A flap that swings down closes the operator's side of a glass quench. Three equal sheets, side by side at a pitch of 1,305 with gaps of 3, form its face. Depth is inward from that face, heights are from the floor with the flap shut.

- Air jets blow inside and glass may shatter there. Air has to get out through the sheets, but not straight at the operator.
- Two rails, 30 x 30, lie against the back at heights 290 and 915.
- Cullet bins, whose rims are 225 high, are drawn out below the shut flap.
- On the middle sheet two handle brackets, 6 thick, meet the face at heights 874 to 906, about 633 either side of its middle.
- On one sheet a switch arm with a round base of 60 stands on top at height 992, depth 79.
- 60 sheets a year.

Louvres answer the main need. Each is a hood that stands 8 proud and opens only downward, so air and splinters leave toward the floor. Seventeen rows, 1,240 long with a free gap of 6, open about 17 x 1.23 x 0.006 = 0.125 m2 in each sheet.

The rows lie from 322 to 872, between the two rails, at a pitch of 33 that leaves 11 of flat metal between hoods. They end below the handle brackets, and leave plain strips of 31 at both sides.

The lower edge is at 262, so the bins' rims pass 37 below it. The top is rolled inward with an inside radius of 48 and runs flat to a depth of 112, which seats the switch arm's base.

The sheet is DC01, 2 mm thick. A turret punch forms the louvres with standard tools, so 60 sheets a year need no press tool of their own. It is powder-coated together with the flap.

CAD program (CadQuery, mm):

```python
"""Flap sheet."""

import cadquery as cq

SHEET = 2
SEAM = 3  # gap between two panels
MIDDLE_POST_X = (7925, 8030)
EXIT_POST_X = (11945, 12540)
QUENCH_BAY = EXIT_POST_X[0] - MIDDLE_POST_X[1]
FLAP_TOP = 992
FLAP_SECTION = [(0, 262), (0, FLAP_TOP, 48), (112, FLAP_TOP)]
FLAP_PITCH = QUENCH_BAY / 3
LOUVRE, LOUVRES_Z = (1240, 22, 8), [322 + 33 * k for k in range(17)]


def louvre():
    """The room under one hood: open along its lower edge, falling to the other three sides."""
    length, width, high = LOUVRE
    ends = (
        cq.Workplane("XY")
        .polyline([(-length / 2, 0), (length / 2, 0), (length / 2 - high, -high), (high - length / 2, -high)])
        .close()
        .extrude(width)
    )
    return (
        cq.Workplane("YZ")
        .polyline([(0, 0), (-high, 0), (0, width)])
        .close()
        .extrude(length / 2, both=True)
        .intersect(ends)
    )


def plain_flap_sheet():
    (face, bottom), (_, top, inside), (edge, _) = FLAP_SECTION
    outside = inside + SHEET
    return (
        cq.Workplane("YZ")
        .moveTo(face, bottom)
        .lineTo(face, top - outside)
        .tangentArcPoint((face + outside, top), relative=False)
        .lineTo(edge, top)
        .lineTo(edge, top - SHEET)
        .lineTo(face + outside, top - SHEET)
        .tangentArcPoint((face + SHEET, top - outside), relative=False)
        .lineTo(face + SHEET, bottom)
        .close()
        .extrude((FLAP_PITCH - SEAM) / 2, both=True)
    )


form = louvre().val()
forms = (
    cq.Workplane("XY")
    .pushPoints([(0, 0, z) for z in LOUVRES_Z])
    .eachpoint(lambda loc: form.moved(loc))
)

result = plain_flap_sheet().union(forms).cut(forms.translate((0, SHEET, 0)))
```
